- The pivot on which a floor scrubber's handle leans sideways. It stands out from a steel plate on the handle's side and turns in a link on the deck's side.
- Datum: the plate's front face, which must stay flat because it seats against a housing.
- Plate: 6 mm of stainless steel, with a 16.2 mm hole. The joint is permanent.
- Link: two flanged plastic bushes of 16 mm bore, with 24 mm flanges. They measure 35 mm over the flanges and need a little end play.
- Beyond the bushes: a washer 25 × 1.5 mm and an M6 × 16 screw, which must tighten without gripping the bushes.
- Load: 55 N·m of bending where the axle leaves the plate. It swings 30 degrees each way.
- Wet surroundings. 4,000 a year.

Bending sets the diameter. At 15.95 mm the section modulus is 398 mm³, so 55 N·m gives 138 MPa, below the 205 MPa yield of annealed 304. The bushes' bore asks for the same size, and the 0.05 mm is running play.

The axle is turned from 304 bar, because the free-cutting grade 303 does not weld well and this joint is welded. Its front end has a 3 mm chamfer inside the plate's hole. The weld fills it and is dressed flush, so the plate can still seat.

A collar of 24 mm diameter, 1.3 mm thick, bears on the back of the plate and gives the first bush's flange a face to run on. From the collar to the axle's end is 35.5 mm. The washer therefore tightens on the axle and leaves the bushes 0.5 mm of play.

The end is tapped M6, 16 mm deep, for the 14.5 mm of screw past the washer. The drilled hole ends well short of the collar, where the bending is greatest.

CAD program (CadQuery, mm):

```python
"""Lean axle."""

import cadquery as cq

PITCH = 1
AXLE_PLAY = 0.05
LEAN_D = 16
STEEL = 6
AXLE_COLLAR = 1.3
AXLE_LENGTH = 42.8
TAP = 6
TAP_DEPTH = 16

LEAN_R = (LEAN_D - AXLE_PLAY) / 2
AXLE = [(5, 0), (LEAN_D / 2, 3), (LEAN_D / 2, STEEL), (12, STEEL), (12, STEEL + AXLE_COLLAR), (LEAN_R, STEEL + AXLE_COLLAR), (LEAN_R, AXLE_LENGTH - 0.5), (LEAN_R - 0.5, AXLE_LENGTH)]

axle = (
    cq.Workplane("XZ")
    .polyline([(0, 0), *AXLE, (0, AXLE_LENGTH)])
    .close()
    .revolve(360, (0, 0, 0), (0, 1, 0))
)

# The tapped hole in the top end, with the drill's point below the thread
r = (TAP - PITCH) / 2
depth = TAP_DEPTH + 2.5
bore = (
    cq.Workplane("XZ", origin=(0, 0, AXLE_LENGTH))
    .polyline([(0, 0), (TAP / 2, 0), (TAP / 2, -TAP_DEPTH), (r, -TAP_DEPTH), (r, -depth), (0, -depth - 0.6 * r)])
    .close()
    .revolve(360, (0, 0, 0), (0, 1, 0))
)

result = axle.cut(bore)
```
